Joins a welding arm's elbow drive to its forearm drive. Origin on the elbow axis, which is x; y points along the forearm, z up, mm.

- Elbow reducer: face x 36, flange 134, body 106, twelve M6 on 120; peak 600 N m. It is greased through the housing by two Rp 1/8 ports at x 27, turned 30 and 120 degrees downward from y. Its motor lies behind, under a round cap of 136.6 bore at x -82, held by three radial M4.
- Forearm reducer: axis along y at z 110, face y 168, body 64, twelve M3 on 74; peak 54 N m. Its motor reaches back to y 57.
- A bearing bell, 108 square, bolts round it by four M6, 81 apart both ways.
- A 3.5 kg wire feeder sits at z 165 on two M6, x 5, y 50 and 100.
- Cables pass from the elbow reducer's bore to the forearm's. Two leads leave upward at x -57, y 8 and -14.
- The upper arm occupies x above 57.
- The shoulder lifts it: keep it light. Spatter; 80 a year.

Two drives at right angles, with cables running between them, call for one hollow piece. I sand cast it in A356 round a single core and heat treat it to T6, because the shoulder carries every kilogram.

- **Form:** a barrel of 72 mm radius round the elbow axis, and a 104 mm square box round the forearm axis. The box reaches x 52, which clears the upper arm by 5 mm.
- **Walls:** 7 mm generally. The elbow reducer's web is 18 mm, so its M6 threads are 15 mm deep, 2.5 diameters, as aluminium needs. Friction there holds 12 × 15.5 kN × 0.1 × 60 mm = 1,116 N m against the 600 N m peak.
- **Bell:** its M6 holes lie in the box's corners, outside the reducer.
- **Top:** a raised pad carries the feeder, and another takes grommets for the two leads.
- **Still too heavy:** the blank boss on the box's -x side and the rib below it hold nothing. They weigh some 20 g and must come off the pattern.

The seats are milled in four set-ups. The elbow reducer's seat comes first and locates the part in the other three, so the reducers stand square to each other. The rest stays as cast, tumbled and painted.

The part in build123d (millimetres):

```python
"""Elbow housing."""

import math
from collections import namedtuple
from functools import cache
from build123d import *

ELBOW_RISE = 110
DRAFT = 1.2
MARK = (2.5, 1)  # drilled dots: a pair across each joint lines up at its zero
GREASE_PORT = 9.73  # Rp 1/8
GREASE_PORTS = {1: (-38, (0, -120)), 2: (-11, (-30, 30)), 3: (-9, (-30, -120))}  # by reducer: place along its axis, angles of nipple and outlet plug
CAP_SPIGOT = 12
ELBOW_R, ELBOW_X, ELBOW_WALL, ELBOW_WEB = 72, (-82, 36), 7, 18
GEARBOX_Y, GEARBOX_HALF, PILLAR_BACK, PILLAR_TOP = (25, 168), 52, -70, 96
FEEDER_Z, FEEDER_SCREWS, CONDUIT_AT = 165, [(5, 50), (5, 100)], (122, 104)
OUTLET_X = -57
OUTLET_Y = (8, -14)
OUTLET_Z = 76
OUTLET_D = 11
CAP_SCREW_ANGLES = (60, 195, 315)
BELL_HOLES = 81
SHAFT_D = 8
Reducer = namedtuple("Reducer", "od ft pcd n m body depth top out outd opcd on om tube tube_l shaft stub")
REDUCERS = {
    1: Reducer(222, 18, 204, 8, 8, 182, 30, 182, 36, 150, 120, 6, 10, 50, 78, 90, 4),
    2: Reducer(170, 14, 156, 12, 8, 140, 38, 140, 32, 110, 84, 10, 10, 30, 146, 52, 0),
    3: Reducer(134, 12, 120, 12, 6, 106, 34, 106, 26, 84, 64, 12, 8, 27, 134, 44, 0),
    4: Reducer(84, 7, 74, 12, 3, 64, 28, 64, 20, 54, 40, 12, 3, 16, 100, 28, 0),
    5: Reducer(78, 5, 70, 6, 3, 40, 3, 62, 26, 50, 36, 6, 4, 0, 0, SHAFT_D, 14),
    6: Reducer(70, 24, 62, 6, 3, 44, 6, 54, 34, 46, 16, 4, 4, 0, 0, SHAFT_D, 21),
}
Thread = namedtuple("Thread", "pitch clear head key")
THREADS = {3: Thread(0.5, 3.4, 5.5, 2.5), 4: Thread(0.7, 4.5, 7, 3), 5: Thread(0.8, 5.5, 8.5, 4), 6: Thread(1, 6.6, 10, 5),
           8: Thread(1.25, 9, 13, 6), 10: Thread(1.5, 11, 16, 8), 16: Thread(2, 17.5, 24, 14), 20: Thread(2.5, 22, 30, 17),
           26: Thread(1.5, 0, 0, 0), 33: Thread(1.5, 0, 0, 0), GREASE_PORT: Thread(0.907, 0, 0, 5)}
ADD, CUT = Mode.ADD, Mode.SUBTRACT
ORIGIN = [(0, 0)]


def grid(a, b, middle=(0, 0)):
    return [(middle[0] + i * a / 2, middle[1] + j * b / 2) for i in (-1, 1) for j in (-1, 1)]


def ring(pcd, count, start=0, middle=(0, 0)):
    turns = [math.radians(start + 360 * k / count) for k in range(count)]
    return [(middle[0] + pcd / 2 * math.cos(t), middle[1] + pcd / 2 * math.sin(t)) for t in turns]


def case_holes(r, middle=(0, 0)):
    return ring(r.pcd, r.n, 180 / r.n, middle)


def spots(face, at, points=ORIGIN):
    """Places on the face that looks along "+X" ... "-Z" at that coordinate; points give the two other coordinates."""
    k = "XYZ".index(face[1])
    normal = [int(face[0] + "1") * (i == k) for i in range(3)]
    return [Plane((*p[:k], at, *p[k:]), x_dir=(0, 1, 0) if k == 0 else (1, 0, 0), z_dir=normal).location for p in points]


def raised(places, by):
    return [p * Pos(0, 0, by) for p in places]


def radial(radius, z, angles):
    """Places that look outward from the z axis."""
    return [Rot(0, 0, a) * Pos(radius, 0, z) * Rot(0, 90, 0) for a in angles]


def block(x, y, z, mode=ADD, r=0, along=Axis.Z):
    """A box between limits; a single number is a size about zero. r rounds the edges along one axis, or all."""
    x, y, z = (sorted(v) if isinstance(v, tuple) else (-v / 2, v / 2) for v in (x, y, z))
    box = Solid.make_box(x[1] - x[0], y[1] - y[0], z[1] - z[0], Plane((x[0], y[0], z[0])))
    add(box.fillet(r, box.edges().filter_by(along) if along else box.edges()) if r else box, mode=mode)


def boss(places, d, height, top=None, mode=ADD):
    with Locations(*places):
        if top:
            Cone(d / 2, top / 2, height, align=(Align.CENTER, Align.CENTER, Align.MIN), mode=mode)
        else:
            Cylinder(d / 2, height, align=(Align.CENTER, Align.CENTER, Align.MIN), mode=mode)


def holes(places, d, depth):
    boss(raised(places, -depth), d, depth, mode=CUT)


def seat(places, d, depth, lead=0.5):
    """A bore with a lead-in chamfer."""
    holes(places, d, depth)
    boss(raised(places, -lead), d, lead, d + 2 * lead, CUT)


def tapped(places, m, depth):
    """A blind thread; its core hole goes two pitches deeper."""
    holes(places, m, depth)
    holes(places, round(m - THREADS[m].pitch, 1), depth + 2 * THREADS[m].pitch)


def drilled(places, d, depth):
    """A blind hole that ends in its drill's point."""
    for place in places:
        turned([(0, 0.5), (d / 2, 0.5), (d / 2, -depth), (0, -depth - 0.3 * d)], place, CUT)


def outline(points):
    """A face from corners (u, v) or (u, v, radius)."""
    face = Face(Wire.make_polygon([p[:2] for p in points]))
    if face.normal_at().Z < 0:
        face = Face(Wire.make_polygon([p[:2] for p in points[::-1]]))
    for p in points:
        if len(p) > 2 and p[2] > 0:
            face = face.fillet_2d(p[2], [face.vertices().sort_by_distance((*p[:2], 0))[0]])
    return face


def oblong(u, v, r=0):
    u, v = (w if isinstance(w, tuple) else (-w / 2, w / 2) for w in (u, v))
    return [(u[0], v[0], r), (u[1], v[0], r), (u[1], v[1], r), (u[0], v[1], r)]


def prism(axis, points, start, end, mode=ADD):
    """An outline in the two other coordinates, extruded along the axis."""
    plane = {"X": Plane.YZ.offset(start), "Y": Plane.XZ.offset(-end), "Z": Plane.XY.offset(start)}[axis]
    extrude(plane * outline(points), end - start, dir=plane.z_dir, mode=mode)


def drafted(shape, left, right, r=0, mode=ADD):
    """An outline in y and z, drawn both ways from the parting at x = 0; r rounds both ends."""
    face = shape if isinstance(shape, Face) else outline(shape)
    halves = []
    for length in (-left, right):
        half = Solid.extrude_taper(face, (0, 0, length), DRAFT)
        halves.append(Plane.YZ * (half.fillet(r, half.faces().sort_by(Axis.Z)[-1].edges()) if r else half))
    add(halves[0].mirror(Plane.YZ).fuse(halves[1]), mode=mode)


def turned(points, place=Location(), mode=ADD):
    """A half section (radius, height), revolved about the z axis of a place."""
    revolve(place * (Plane.XZ * outline(points)), Axis(place.position, Plane(place).z_dir), mode=mode)


def grease_ports(k, radius):
    """Where the inlet and the outlet lie about a reducer's seat."""
    return radial(radius, *GREASE_PORTS[k])


def pipe_holes(places, depth):
    holes(places, GREASE_PORT, 10)
    holes(places, round(GREASE_PORT - THREADS[GREASE_PORT].pitch, 1), depth)


def barrel(radius, left, right, middle=(0, 0), mode=ADD):
    """A cast cylinder along x, drawn both ways from the parting."""
    lean = math.tan(math.radians(DRAFT))
    turned([(0, left), (radius + lean * left, left), (radius, 0), (radius - lean * right, right), (0, right)], spots("+X", 0, [middle])[0], mode)


def cap_screws(radius):
    return radial(radius, CAP_SPIGOT / 2, CAP_SCREW_ANGLES)


def cap_spigot(place, radius):
    """The machined rim that a motor cap slides on, with its three threads."""
    turned(oblong((radius, radius + 8), (0, CAP_SPIGOT + 1)), place, CUT)
    holes([place * p for p in cap_screws(radius)], 4, 10)


ELBOW_CAP = (spots("-X", ELBOW_X[0])[0], ELBOW_R - 4)


def elbow_shapes(w):
    half, (back, front) = GEARBOX_HALF - w, GEARBOX_Y
    drafted(oblong((back + w, front - 16 if w else front + 3), (ELBOW_RISE - half, ELBOW_RISE + half), 0), -half, half)
    drafted([(134 - 1.5 * w, 70), (52 - w, -42 + w), (-30 + w, 0), (-30 + w, PILLAR_TOP - w, 5), (60, PILLAR_TOP - w)], w - 46, 32 - w, 3)


@cache
def elbow_skin():
    with BuildPart() as skin:
        elbow_shapes(0)
        for x, z in grid(2 * GEARBOX_HALF, 2 * GEARBOX_HALF, (0, ELBOW_RISE)):  # bevelled edges of the box
            prism("Y", ring(12, 4, 0, (x, z)), GEARBOX_Y[0] - 1, GEARBOX_Y[1] + 4, CUT)
        barrel(ELBOW_R, ELBOW_X[0] - CAP_SPIGOT, ELBOW_X[1])
        drafted([(-20, -10), (PILLAR_BACK, -10), (PILLAR_BACK, PILLAR_TOP - 2, 8), (-20, PILLAR_TOP - 2)], -27, 27, 5)
        drafted(oblong((36, 114), (150, FEEDER_Z + 2), 0), -14, 24)
        boss(spots("-X", 4 - GEARBOX_HALF, [CONDUIT_AT]), 20, 12, 16)  # blank boss, undrilled: nothing is fixed to it
        drafted(oblong((113, 131), (56, 104), 2), -GEARBOX_HALF - 7, 5)
        drafted(oblong((OUTLET_Y[1] - 13, OUTLET_Y[0] + 13), (ELBOW_R - 12, OUTLET_Z + 3), 4), OUTLET_X - 14, 5, 3)  # pad of the two grommets
    return skin.part


@cache
def elbow_room():
    with BuildPart() as room:
        elbow_shapes(ELBOW_WALL)
        block(38, (PILLAR_BACK + 8, 0), (10, PILLAR_TOP - 10), r=4, along=Axis.X)
        boss(spots("+X", ELBOW_X[1] - ELBOW_WEB), 2 * ELBOW_R - 4, 40, mode=CUT)
        boss(spots("-X", ELBOW_X[1] - ELBOW_WEB), 2 * ELBOW_R - 18, 116)
    return room.part


ELBOW_PORTS = [spots("+X", ELBOW_X[1])[0] * p for p in grease_ports(3, ELBOW_R)]
OUTLETS = spots("+Z", OUTLET_Z, [(OUTLET_X, y) for y in OUTLET_Y])

r3, r4, axis = REDUCERS[3], REDUCERS[4], (0, ELBOW_RISE)
with BuildPart() as housing:
    add(elbow_skin())
    add(elbow_room(), mode=CUT)
    block(200, (GEARBOX_Y[1], 200), 400, CUT)
    block(200, 400, (FEEDER_Z, 200), CUT)
    holes(spots("+X", GEARBOX_HALF + 1), r3.od + 2, GEARBOX_HALF + 1 - ELBOW_X[1])
    seat(spots("+X", ELBOW_X[1]), r3.body, ELBOW_WEB + 1)
    tapped(spots("+X", ELBOW_X[1], case_holes(r3)), r3.m, 15)
    cap_spigot(*ELBOW_CAP)
    seat(spots("+Y", GEARBOX_Y[1], [axis]), r4.body, ELBOW_WEB + 2)
    tapped(spots("+Y", GEARBOX_Y[1], case_holes(r4, axis)), r4.m, 11)
    holes(spots("+Y", GEARBOX_Y[1], grid(BELL_HOLES, BELL_HOLES, axis)), 6, 17)
    holes(spots("+Z", FEEDER_Z, FEEDER_SCREWS), 6, 12)
    boss(OUTLETS, OUTLET_D + 7, 4, mode=CUT)
    holes(OUTLETS, OUTLET_D, 20)
    pipe_holes(ELBOW_PORTS, ELBOW_R - r3.body / 2 + 1)
    drilled(spots("-Z", 0.6 - ELBOW_R, [(ELBOW_X[1] - 5, 0)]), *MARK)

result = housing.part
```
